When a drone lands hard, each leg tries to twist its socket out of the hub's thin lower deck. This part passes that moment on to the upper deck as well. Datum: centre of the socket's screw pattern, on the lower deck's top face; y points outboard.

- Four M3 screws at x ±9.5, y ±9.5 come from above, go through this part and the 1.5 mm deck, and thread into the socket. They are 10 mm long and need at least 4 mm of thread.
- The upper deck's underside is 28 mm up. Two M2.5 screws come down through it at x 0, y ±3.2.
- A hex key must reach the M3 screws straight from above.
- Moment: 22 N m about the x axis.
- A hinge bracket begins at y +16.8.
- 600 a year.

The moment has to travel 28 mm up from a wide screw pattern to a narrow one, so the part is a square foot with a post on it. It is milled in one piece from 6061-T6, since a joint at the root would sit where the bending is greatest.

The foot is 25 mm square and 4 mm thick. That leaves the M3 screws 4.5 mm of thread in the socket.

The post is 13 mm long in y, the way it is bent, and 9 mm wide. With a section modulus of about 171 mm³, the full 22 N m would give 129 MPa at its root. A 3 mm fillet eases the corner there. The foot should see about 145 MPa, still to be tested, against a yield of some 275 MPa.

The post's round ends keep it and its fillet clear of the M3 heads and the key. Two M2.5 threads, 6.5 mm deep, take the upper deck.

The model, in FreeCAD:

```python
"""Leg brace. Its foot is clamped by the socket's screws and its post is screwed to the top plate, so that both plates take the leg's moment."""

import FreeCAD as App
import Part
from FreeCAD import Vector

M25 = 2.5
M3_CLEAR = 3.2
TAP_DEPTH = 6.5  # blind holes for screws 6 long
HUB_H = 28
SOCKET_SCREW_X = 9.5
SOCKET_SCREW_YS = (-9.5, 9.5)
BRACE_FOOT, BRACE_FOOT_T, BRACE_FOOT_R = 25, 4, 3  # inside the hub, above each socket
BRACE_W, BRACE_L, BRACE_ROOT_R, BRACE_SCREW_Y = 9, 13, 3, 3.2


def mirrored(*points):
    return [(x, side * y) for x, y in points for side in (1, -1)]


def slot(length, width):
    """Face of a slot along y, centred on the origin."""
    r = width / 2
    y = length / 2 - r
    return Part.Face(Part.Wire([
        Part.Arc(Vector(r, y, 0), Vector(0, y + r, 0), Vector(-r, y, 0)).toShape(),
        Part.LineSegment(Vector(-r, y, 0), Vector(-r, -y, 0)).toShape(),
        Part.Arc(Vector(-r, -y, 0), Vector(0, -y - r, 0), Vector(r, -y, 0)).toShape(),
        Part.LineSegment(Vector(r, -y, 0), Vector(r, y, 0)).toShape(),
    ]))


SOCKET_SCREWS = [(side * SOCKET_SCREW_X, y) for y in SOCKET_SCREW_YS for side in (1, -1)]

foot = Part.makeBox(BRACE_FOOT, BRACE_FOOT, BRACE_FOOT_T, Vector(-BRACE_FOOT / 2, -BRACE_FOOT / 2, 0))
corners = [e for e in foot.Edges if abs(e.CenterOfMass.z - BRACE_FOOT_T / 2) < 1e-6]
foot = foot.makeFillet(BRACE_FOOT_R, corners)
for x, y in SOCKET_SCREWS:
    foot = foot.cut(Part.makeCylinder(M3_CLEAR / 2, BRACE_FOOT_T + 2, Vector(x, y, -1)))

post = slot(BRACE_L, BRACE_W).extrude(Vector(0, 0, HUB_H))
brace = foot.fuse(post).removeSplitter()

# the post's outline on top of the foot
root = [
    e for e in brace.Edges
    if abs(e.CenterOfMass.z - BRACE_FOOT_T) < 1e-6
    and Vector(e.CenterOfMass.x, e.CenterOfMass.y, 0).Length < BRACE_L / 2
]
brace = brace.makeFillet(BRACE_ROOT_R, root)

for x, y in mirrored((0, BRACE_SCREW_Y)):
    brace = brace.cut(Part.makeCylinder(M25 / 2, TAP_DEPTH + 1, Vector(x, y, HUB_H - TAP_DEPTH)))

result = brace
Part.show(result)
```
